This is the floor of a ventilated computer box in an outdoor robot, 300 a year. Datum: its middle, top face; x forward, y left.

It rests on four rubber dampers, 20 mm across, at (±85, ±270), fixed by M6 screws from above. On it go:
- a computer, 2.8 kg and up to 60 W, with M4 screws at (±93, −120);
- a router, M4 at (±63, 175);
- a circuit board on M3 standoffs at (±75, 5) and (±75, 105), whose threads are 5 mm long;
- a cover, M4 at (±50, ±252), whose feet reach y ±261.

Two 3 mm aluminium end walls, 477 mm wide, are welded on with their outer faces at x ±113. Two uprights of the frame, 25 mm square tubes with 4 mm corners, stand behind it, with their front faces at x −117.5 and their inner faces at y ±282.5. There is no access from below once the box is in place. Expect 3 g shocks.

With no access below, everything that stands on the base needs its threads in the base itself. That sets the thickness: 5 mm gives the M4 screws 1.25 diameters and just holds the standoffs' 5 mm.

The material is 5052 aluminium, which welds to the end walls, spreads the computer's heat and needs no paint under a cover. The plate is laser cut flat, and its M3 and M4 holes are drilled and tapped in a jig.

At 230 mm long it leaves 2 mm outside each end wall for the weld. The frame's uprights stand behind its rounded corners, 6 mm away at the nearest. With 7.5 kg for the whole box and 3 g, each damper takes 55 N and, at a shear modulus of about 0.6 MPa, gives 4.4 mm sideways, so the base stays clear of them. At 570 mm wide it reaches 15 mm past the damper screws, which stand outside the cover's feet and can be undone with the cover on. Their holes are 6.6 mm.

With about 5 kg at mid-span and 3 g, the bending moment is 20 N m over the 540 mm between dampers, or 21 MPa. Corners are rounded to 10 mm.

CAD program (build123d, mm):

```python
"""Electronics base. Its underside lies at z = 0, and its top face, the brief's datum, at z = 5."""

from build123d import *

SIDES = (1, -1)
CLEAR = {3: 3.4, 4: 4.5, 5: 5.5, 6: 6.6, 8: 9, 10: 11}


def grid(x, y, about=(0, 0)):
    """Four points at plus and minus x and y."""
    return [(about[0] + i * x, about[1] + j * y) for j in SIDES for i in SIDES]


RAIL = (40, 60, 3, 6)
RAIL_Z = 360
RAIL_TOP = RAIL_Z + RAIL[1] / 2
PLATE = 8
TUBE = (25, 25, 2, 4)
HOOP_Y = 295
SHELF_Y = HOOP_Y - TUBE[0]
SHELF_TOP = 690
KINGPIN_X = 895
STEER_PLATE_TOP = RAIL_TOP + PLATE
DRIVE_TRAY = (400, 564, 5)
BOX_X, BOX_BASE, DAMPERS, DAMPER_HEIGHT = 730, (230, 570, 5), grid(85, SHELF_Y), 15
COVER_SCREWS = grid(50, 252)
TRAY_TOP, BASE_TOP = SHELF_TOP + DRIVE_TRAY[2], SHELF_TOP + DAMPER_HEIGHT + BOX_BASE[2]
BOARD_AT = (0, 55)
BOARD_HOLES = grid(75, 50)
EAR = 8
UNITS = {  # place, case, sockets
    "Traction driver": ((275, -190, TRAY_TOP), (160, 110, 55), 6),
    "Roller controller": ((275, -75, TRAY_TOP), (130, 80, 40), 3),
    "Fan driver": ((275, 20, TRAY_TOP), (130, 80, 40), 3),
    "Steering driver": ((275, 115, TRAY_TOP), (130, 80, 40), 4),
    "Brush driver": ((275, 210, TRAY_TOP), (130, 70, 35), 4),
    "Lift converter": ((480, -215, TRAY_TOP), (120, 75, 45), 5),
    "Logic converter": ((480, -135, TRAY_TOP), (100, 70, 35), 4),
    "Fuse block": ((480, -52, TRAY_TOP), (150, 80, 35), 8),
    "Contactor": ((480, 88, TRAY_TOP), (80, 56, 60), 3),
    "Second contactor": ((480, 24, TRAY_TOP), (80, 56, 60), 3),
    "Main breaker": ((480, 149, TRAY_TOP), (80, 50, 45), 3),
    "Safety relay": ((475, 215, TRAY_TOP), (158, 66, 45), 11),
    "Computer": ((BOX_X, -120, BASE_TOP), (170, 200, 60), 10),
    "Router": ((BOX_X, 175, BASE_TOP), (110, 70, 35), 3),
    "Pump": ((KINGPIN_X, -225, STEER_PLATE_TOP), (100, 60, 60), 3),
}


def holes(d, *points):
    """Round holes in the open sketch."""
    with Locations(*points or [(0, 0)]):
        Circle(d / 2, mode=Mode.SUBTRACT)


def unit_holes(name, about=0):
    (x, y, _), size, _ = UNITS[name]
    return [(x - about + s * (size[0] / 2 + EAR), y) for s in SIDES]


with BuildPart() as part:
    with BuildSketch():
        RectangleRounded(*BOX_BASE[:2], 10)
        holes(CLEAR[6], *DAMPERS)
        holes(4, *COVER_SCREWS, *unit_holes("Computer", BOX_X), *unit_holes("Router", BOX_X))
        with Locations(BOARD_AT):
            holes(3, *BOARD_HOLES)
    extrude(amount=BOX_BASE[2])

result = part.part
```
